At its foot, an exoskeleton's back unit splits into two legs with a 55 mm gap between them, each leg a 1.9 mm sheet chassis in front and a moulded cover behind, and this part ties their free ends together against knocks and a hand's grip. Take as datum the middle of the gap on the chassis's rear face, level with two M3 x 10 screws that come from the front at 34 mm to either side and end in threads 5.7 mm deep in the cover's bosses, which will be made to rest on the part. It may reach 8.5 mm below the screws and 5 mm above them, two struts pass about 40 mm from the middle, the part is in sight and gets wet, and the yearly need is 300.

A flat bar between chassis and cover does the job, so it is laser-cut from 3.04 mm 6061 sheet, with no bending and no tool. That thickness leaves 10 - 1.9 - 3.04 = 5.1 mm of each screw in its 5.7 mm thread.

The bar is 78 mm long, which keeps it about 1 mm from the struts, and 8 mm high. Its upper edge runs only 1 mm above the screws' centres, where a 3.4 mm hole would break out. Each end therefore rises into an ear, 4.5 mm above the centre, which leaves 2.8 mm of metal over the hole.

Two slots of 8 x 3 mm lie 9 mm either side of the middle. Corners are rounded at 1 to 2 mm. Tumbling takes off the burr for the hand that grips it, and anodising protects it from the wet.

CAD program (CadQuery, mm):

```python
"""Bridge. x runs across, y up and z rearward from the chassis's rear face; the origin lies 67 mm above the brief's datum, so the screws are at y = -67."""

import cadquery as cq

CLEAR = {2.5: 2.9, 3: 3.4, 4: 4.5, 5: 5.5}  # clearance holes
COVER_BOSSES = [(34, -67), (74, 93)]
BRIDGE_Y, BRIDGE_T = (-74, -66), 3.04


def pair(points):
    """Each point on the right, then on the left."""
    return [(side * x, *rest) for side in (1, -1) for x, *rest in points]


def symmetric(half):
    """The whole outline from its right half, which runs from the bottom up."""
    return [*half, *[(-x, *rest) for x, *rest in reversed(half)]]


x, y = COVER_BOSSES[0]
low, high = BRIDGE_Y
bridge = (
    cq.Workplane("XY")
    .polyline(symmetric([(x + 5, low), (x + 5, y + 4.5), (x - 5, y + 4.5), (x - 6.5, high)]))
    .close()
    .extrude(BRIDGE_T)
    .edges("|Z")
    .edges("not (<X or >X)")
    .fillet(1)
    .edges("|Z")
    .edges("<X or >X")
    .fillet(2)
)
bridge = (
    bridge.faces(">Z")
    .workplane(origin=(0, 0, 0))
    .pushPoints(pair([(9, (low + high) / 2)]))
    .slot2D(8, 3)
    .cutThruAll()
)
bridge = (
    bridge.faces(">Z")
    .workplane(origin=(0, 0, 0))
    .pushPoints(pair([(x, y)]))
    .hole(CLEAR[3])
)

result = bridge
```
